A towing robot pulls its carts by a hitch box on its rear wall. The 3 mm wall can't carry that, so a plate behind it has to take the pull into the frame. We build 200 a year.

Measure x from the centre line and z from the ground. The hitch has 13.5 mm holes at x ±173, z 85 and 182. Hitch and wall together are 12.6 thick there. The cart pulls rearward with 1400 N at z 237, and the hitch tips about the wall's lower edge at z 50. Cables come through a 25 mm hole at x 105, z 182.

The floor plate's top is at z 57.9; it is 7.9 thick and has slots 40.2 long at x ±70. A castor deck, 9.5 thick with its underside at z 155, has tongues 40 wide at x ±70 that reach 11.7 in. The wall is flat only between x ±205, and castor wheels turn 24 mm ahead of its inner face.

The hitch's screws decide the thickness. The pull makes 1400 x 187 = 262 N m about the wall's lower edge, which puts about 930 N into each upper screw. I tap the plate M12 at the four places. An M12 x 25 screw passes 12.6 mm of hitch and wall and still has 12.4 mm of thread in a 12.7 mm plate, about one diameter. No loose nuts are needed behind the wall, where the castors leave little room.

It is S235, laser-cut and then tapped. At 400 mm wide it stays on the flat part of the wall, and it rises to z 230, above the upper screws, with 10 mm corners.

Two tabs stand in the floor's slots, 1 mm short of its underside. Two slots take the deck's tongues with 0.2 mm of play, so that the plates locate each other for welding. The 25 mm cable hole matches the hitch's.

The model, in OpenSCAD:

```openscad
// Tail plate, drawn lying flat: x is from the centre line, y is the height above the ground, and z runs through the thickness toward the rear wall.

$fn = 96;
eps = 0.01;

PLATE_8 = 7.94;
PLATE_10 = 9.53;
PLATE_13 = 12.7;

// The points and their mirror images across the centre line, left ones first.
function both(points) = [for (side = [-1, 1], p = points) [side * p[0], p[1]]];

SKIRT = 50;
FLOOR_TOP = SKIRT + PLATE_8;
TAB_W = 40;
TAB_PLAY = 0.2;
TAB_SHORT = 1;
NARROW_TABS = [-70, 70];
TAIL_PLATE_W = 400;
TAIL_PLATE_TOP = 230;
CASTOR_DECK = 155;
HITCH_BOLTS = both([[173, 85], [173, 182]]);
HITCH_WAY = [105, 182];
HITCH_WAY_D = 25;

module holes(points, diameter) {
    for (p = points)
        translate(p) circle(d = diameter);
}

// A profile that is symmetric about the centre line, with rounded front corners.
module plan(half, rear, front, front_r) {
    hull() {
        translate([-half, rear]) square([2 * half, front - front_r - rear]);
        for (side = [-1, 1])
            translate([side * (half - front_r), front - front_r]) circle(r = front_r);
    }
}

// Below the edge at this y; reach is how far they stand out.
module tabs(xs, edge, reach) {
    for (x = xs)
        translate([x - TAB_W / 2, edge - reach]) square([TAB_W, reach + eps]);
}

// For the tabs of a plate that lies from this y on.
module slots(xs, start, width) {
    for (x = xs)
        translate([x, start + width / 2])
            square([TAB_W + TAB_PLAY, width + TAB_PLAY], center = true);
}

linear_extrude(height = PLATE_13)
    difference() {
        union() {
            plan(TAIL_PLATE_W / 2, FLOOR_TOP, TAIL_PLATE_TOP, front_r = 10);
            tabs(NARROW_TABS, FLOOR_TOP, PLATE_8 - TAB_SHORT);
        }
        slots(NARROW_TABS, CASTOR_DECK, PLATE_10);
        holes(HITCH_BOLTS, 12);
        holes([HITCH_WAY], HITCH_WAY_D);
    }
```
